On a washing cart, a water hose climbs beside and behind the boom's column, about 90 mm to the left of its axis, and needs a shield against what comes from the front. The hose leaves its elbow, beside the column, at 978 mm above the floor. The column is 70 mm round, with M4 threads in its front at 1,115 and 1,275 mm above the floor. A lift actuator moves in front of it and comes within 8 mm of the column's front. A gas spring, 25 mm thick, moves beside it, 20 mm to the left of the column's axis. The boom's pivot eye reaches down to about 1,328 mm over the column, and in front of it the boom swings to 45 degrees below level. The shield turns with the column, carries no load but spray and knocks, and gets wet every day. Make 60 a year.

With 8 mm between column and actuator, there is no room in front for folds or thick brackets. A flat sheet of 1.5 mm 304 and two low button heads take under 4 mm.

The plate is 140 mm wide. It reaches 120 mm to the left, past the hose, and only 20 mm to the right, enough to hold the screws. Over the column it runs from 1,096 to 1,290 mm, and its top edge stays 30 mm clear of the boom at its lowest.

A plain rectangle would leave the lowest 118 mm of the hose's climb, from 978 to 1,096 mm, open to the front. So a tongue reaches down to 970 mm, from 45 to 120 mm left of the column's axis, and passes the gas spring by 12 mm.

A flat sheet touches a round column along a line only. The two screws, 160 mm apart on that line, stop it from turning in its own plane. Only their heads keep it from rocking about the line, so how it stands up to knocks is still to be tested. The tongue is the weakest there: 75 mm wide and 126 mm long, it bends for good at about 45 N on its end. Laser-cutting does all the work, with 3 mm corners because people reach past it.

CAD program (CadQuery, mm):

```python
"""Column plate."""

import cadquery as cq

SKIN = 1.5
CLEAR = {3: 3.4, 4: 4.5, 5: 5.5, 6: 6.6, 8: 9, 10: 11, 12: 12.5, 16: 16.5, 20: 20.5, 22: 22.5}
COLUMN_D = 70
SHIELD_X, SHIELD_Z = (-20, 120), (1096, 1290)
SHIELD_TONGUE = (45, 970)  # its inner edge, clear of the gas spring, and its foot, below the hose's start
SHIELD_SCREWS = [(0, z) for z in (1115, 1275)]

(right, left), (low, top), (inner, foot) = SHIELD_X, SHIELD_Z, SHIELD_TONGUE
edge = [(right, low), (inner, low), (inner, foot), (left, foot), (left, top), (right, top)]

plate = (
    cq.Workplane("XZ", origin=(0, -COLUMN_D / 2, 0))
    .polyline(edge)
    .close()
    .extrude(SKIN)
    .edges("|Y")
    .fillet(3)
)
screws = (
    cq.Workplane("XZ", origin=(0, -COLUMN_D / 2, 0))
    .pushPoints(SHIELD_SCREWS)
    .circle(CLEAR[4] / 2)
    .extrude(SKIN)
)

result = plate.cut(screws)
```
